At the foot of each leg of a 26 kg spraying drone, a leg tube has to be joined to a skid tube. Both are aluminium, 20 mm outside. Their axes meet at right angles, and the leg's cut end stands 13.6 mm from the skid's axis. A hard landing on one side puts about 360 N along the leg. The joint must also keep the skid from turning or sliding, and a dealer should be able to undo it with hand tools. The tubes can't be drilled here, because the skid's position is set at assembly. It works in mud, stubble and chemicals. The yearly number is 4,000.

The joint has to grip two undrilled tubes at once, so I use a slit tee in glass-filled nylon, which doesn't corrode and is light. At 4,000 a year it is worth a mould.

One barrel wraps 50 mm of the skid. The other runs 52 mm up from the skid's axis and holds about 38 mm of the leg. A slit, 1.6 mm wide at the skid and 2.4 mm at the top, opens both barrels. Four M3 screws beside the leg, two near the skid and two near the top, draw the halves onto both tubes.

The leg's end stands on a shoulder in its bore, so landing loads don't rely on the clamping. The bores are moulded undersize with straight slides and drilled to 20 mm, because a clamp needs a truer bore than the drafted moulding gives. Recesses beside the screw lugs let heads and nuts sit flat.

CAD program (FreeCAD, mm):

```python
"""Skid tee."""

import math
import FreeCAD as App
import Part
from FreeCAD import Vector

ARM_Z = 590
DRILL_POINT = 0.3  # length of a 118 degree point, in diameters
BODY_HALF = 32
LEG_D = 20
LEG_LEAN = 19
LEG_L = 548
FOOT_D = 35
SKID_Z = FOOT_D / 2
LEG_REACH = (ARM_Z - BODY_HALF - SKID_Z) / math.cos(math.radians(LEG_LEAN))
LEG_SEAT = 10
TEE_SCREWS, TEE_LUG = [(s * y, z) for y, z in ((15, 16), (14, 42)) for s in (-1, 1)], 7


def slope(degrees):
    return math.tan(math.radians(degrees))


def turned(points, axis, out, origin=Vector(0, 0, 0)):
    """Revolves a half section of (radius, height) about an axis, starting on the side that out points to."""
    corners = [origin + out * r + axis * h for r, h in points]
    section = Part.Face(Part.makePolygon(corners + corners[:1]))
    return section.revolve(origin, axis, 360)


def drilled(mouth, axis, out, d, depth):
    """The room that a twist drill leaves under a place whose axis points out of the work."""
    return turned([(0, 1), (d / 2, 1), (d / 2, -depth), (0, -depth - DRILL_POINT * d)], axis, out, mouth)


TEE_HALF, TEE_TOP, TEE_SEAT = 25, 52, LEG_REACH - LEG_SEAT - LEG_L
TEE_SLIT = [(0, -0.7), (60, -1.3), (60, 1.3), (0, 0.7)]
TEE_UP, TEE_ALONG = Vector(0, 1, 0), Vector(1, 0, 0)


def tee_moulding():
    """Wraps the skid, and is slit up the leg so that four screws draw it onto both: x along the skid, y up the leg."""
    skid = turned([(0, -TEE_HALF), (10.5, -TEE_HALF), (13, 0.5 - TEE_HALF), (13, TEE_HALF - 0.5), (10.5, TEE_HALF), (0, TEE_HALF)], TEE_ALONG, TEE_UP)
    leg = turned([(0, 0), (12.8, 0), (12.8, TEE_TOP - 0.5), (10.5, TEE_TOP), (0, TEE_TOP)], TEE_UP, TEE_ALONG)
    lugs, pockets = [], []
    for s in (1, -1):
        for x, y in TEE_SCREWS:
            spot, way = Vector(x, y, 0), Vector(0, 0, s)
            outward = Vector(math.copysign(1, x), 0, 0)
            # the seams lie where the leg hides them
            lugs.append(turned([(0, 0), (4.5, 0), (4.5 - TEE_LUG * slope(1), TEE_LUG), (0, TEE_LUG)], way, outward * -1, spot))
            pockets.append(turned([(0, TEE_LUG), (3.7, TEE_LUG), (3.7 + (14 - TEE_LUG) * slope(1), 14), (0, 14)], way, outward, spot))
    body = skid.fuse(leg)
    for lug in lugs:
        body = body.fuse(lug)
    body = body.removeSplitter()
    for pocket in pockets:
        body = body.cut(pocket)
    body = body.cut(turned([(0, 0), (8, 0), (8.2, TEE_SEAT), (0, TEE_SEAT)], TEE_UP, TEE_ALONG))
    slit = [Vector(-30, y, z) for y, z in TEE_SLIT]
    return body.cut(Part.Face(Part.makePolygon(slit + slit[:1])).extrude(Vector(60, 0, 0)))


tee = tee_moulding()
tee = tee.cut(turned([(0, -30), (LEG_D / 2, -30), (LEG_D / 2, 30), (0, 30)], TEE_ALONG, TEE_UP))
tee = tee.cut(drilled(TEE_UP * TEE_TOP, TEE_UP, TEE_ALONG, LEG_D, TEE_TOP - TEE_SEAT))
for x, y in TEE_SCREWS:
    tee = tee.cut(Part.makeCylinder(3.4 / 2, 2 * TEE_LUG, Vector(x, y, -TEE_LUG)))

result = tee.removeSplitter()
Part.show(result)
```
